Front end fitting of a push-pull actuator: it joins the hollow rod to a lug on a farm machine's flap. 40,000 are needed a year.

Measured in mm from the rod's end face:
- Rod: Ø20 outside; plain mouth Ø17.2 to 3.2 deep, then M17 × 1 to 14.5 deep. The joint is sealed with an O-ring 14.5 × 1.5.
- Lug: 6 thick, reaching 10 past its pin in every direction.
- Pin: Ø8, across the lug, no more than 15 ahead of the rod.
- The pin runs in two plastic bushes pushed in from outside: shank Ø10.28 × 6.8, flange Ø14. A ring of Ø10.6 at the shank's end, 0.9 long, must spring out and hold.
- Load: 2500 N both ways, 4500 N when the flap jams.
- Rain, fertiliser, water jets.

It stands in the weather and is nearly all turned, drilled and slotted, so it is made from 303 bar, which machines easily, and passivated.

It keeps the rod's 20 mm diameter. The slot is 6.1 mm wide. The pin lies 12 mm ahead of the rod and the slot's root 1.4 mm, which leaves 10.6 mm for the lug's 10 mm. Beside the 10.2 mm pin hole the two cheeks have about 60 mm² left: 4500/60 = 75 MPa, well below yield.

The cheeks are 6.95 mm thick on the centre line, so the 6.8 mm bushes end just short of the lug. A 10.8 mm groove inside the hole catches their rings.

A stub with M17 × 1 thread, 12.6 mm long, enters the rod. Its O-ring groove is 14.8 mm across in a 17.2 mm mouth, which squeezes the 1.5 mm cord by 20%. The slot's outer edges are bevelled.

CAD program (build123d, mm):

```python
"""Clevis. Origin on its shoulder."""

from build123d import *

ROD_D = 20
ROD_THREAD = 17
ROD_MOUTH = 17.2
CLEVIS_L, CLEVIS_PIN, CLEVIS_NOSE, CLEVIS_SLOT, CLEVIS_ROOT = 25.2, 12, 3, 6.1, 1.4
SLOT_BEVEL_Y, SLOT_BEVEL_Z = 6.1, -4.9  # the point of the cone that bevels the slot's edges, where it stops
STUB_L = 12.6
STUB_GROOVE = (14.8, 0.9, 3.1)
STUB_PILOT = ROD_MOUTH - 0.08
EYE_BORE = 10.2
CLEVIS_BUSH = (14, 2, 6.8)
EYE_BUSH = (12, 1, 7.8)
BUSH_RING, RING_GROOVE = (10.6, 0.7, 0.9), 10.8  # a bush's ring: diameter, crest and shoulder from its end; the groove that takes it
EYE_D = 16
CLEVIS_GROOVE_W, EYE_GROOVE_W = (d - 2 * (bush[2] - BUSH_RING[2] - 0.15) for d, bush in ((ROD_D, CLEVIS_BUSH), (EYE_D, EYE_BUSH)))
ON_BASE = (Align.CENTER, Align.CENTER, Align.MIN)
FROM_TOP = (Align.CENTER, Align.CENTER, Align.MAX)


def rounded_polygon(corners, plane=Plane.XY):
    """A polygon through (x, y) or (x, y, radius)."""
    with BuildSketch(plane) as shape:
        Polygon(*[c[:2] for c in corners], align=None)
        for x, y, radius in (c for c in corners if len(c) == 3):
            fillet(shape.vertices().sort_by_distance((x, y, 0))[0], radius)
    return shape.sketch


def turned(profile):
    """The half section of a round piece about Z, through (radius, z)."""
    return rounded_polygon(profile, Plane.XZ)


r, thread, pilot = ROD_D / 2, ROD_THREAD / 2, STUB_PILOT / 2
groove, near, far = STUB_GROOVE
with BuildPart() as clevis:
    revolve(turned([(0, -CLEVIS_L), (r - CLEVIS_NOSE, -CLEVIS_L), (r, CLEVIS_NOSE - CLEVIS_L), (r, -0.2), (r - 0.2, 0), (pilot, 0), (pilot, near), (groove / 2, near),
                    (groove / 2, far), (thread, far), (thread, STUB_L - 0.7), (thread - 0.7, STUB_L), (0, STUB_L)]), Axis.Z)
    with Locations((0, 0, -CLEVIS_ROOT)):
        Box(CLEVIS_SLOT, ROD_D + 2, CLEVIS_L, align=FROM_TOP, mode=Mode.SUBTRACT)
    for s in (1, -1):
        with BuildSketch(Plane.XY.offset(SLOT_BEVEL_Z)):
            Polygon((0, s * SLOT_BEVEL_Y), (5 * s, s * (SLOT_BEVEL_Y + 5)), (-5 * s, s * (SLOT_BEVEL_Y + 5)), align=None)
        extrude(amount=-CLEVIS_L, mode=Mode.SUBTRACT)
        with Locations(Location((0, s * SLOT_BEVEL_Y, SLOT_BEVEL_Z), (-90 * s, 0, 0))):
            Cone(0, 5, 5, align=ON_BASE, mode=Mode.SUBTRACT)
    with Locations((0, 0, -CLEVIS_PIN)):
        Cylinder(EYE_BORE / 2, ROD_D + 2, rotation=(0, 90, 0), mode=Mode.SUBTRACT)
        Cylinder(RING_GROOVE / 2, CLEVIS_GROOVE_W, rotation=(0, 90, 0), mode=Mode.SUBTRACT)

result = clevis.part
```
